Pupils fix two bought electrical parts to the top of a flat ABS plate, without tools or liquid glue. One fixing piece should serve both, so the kit needs 100,000 a year.

Positions in mm from the plate's centre, x across and y along:
- terminal block, centred at (0, -13): its foot is two strips, each 6.7 wide and 21 long, 10.2 apart between centres;
- switch, centred at (0, 18): foot 18 x 12;
- openings in the plate that must stay free start at x = ±11.05, level with y = ±18;
- the plate ends at y = ±26.5.

A hand may press the block down with 110 N for a moment, and a finger the switch with 5 N. Indoor use.

Double-sided foam tape needs only peeling and pressing, and the foam follows feet and plate that aren't quite flat. A screw or clip would need matching features on two bought parts.

The pad is 20 x 11 mm. The length spans the block's two strips, 16.9 mm overall, and the 18 mm switch, and it fits in the 22.1 mm between the openings. The width nearly fills the switch's 12 mm foot.

Under the block, the two strips bear on 2 x 6.7 x 11 = 147 mm², so the leaning hand gives 110 / 147 = 0.75 MPa. That squeezes the foam flat for a moment but can't tear it off.

It is 1.5 mm thick. The corners have a radius of 0.5 mm, so they lift less easily when the backing is peeled. A steel-rule die cuts the outline from strip, with no mould to pay for.

The model, in FreeCAD:

```python
"""Foam pad. The origin is the middle of its underside, not the plate's centre; x runs across the plate, y along it and z up."""

import FreeCAD as App
import Part
from FreeCAD import Vector

PAD_W, PAD_L, PAD_T, PAD_R = 20, 11, 1.5, 0.5

pad = Part.makeBox(PAD_W, PAD_L, PAD_T, Vector(-PAD_W / 2, -PAD_L / 2, 0))
upright = [e for e in pad.Edges if e.BoundBox.ZLength > PAD_T / 2]
pad = pad.makeFillet(PAD_R, upright)

result = pad
Part.show(result)
```
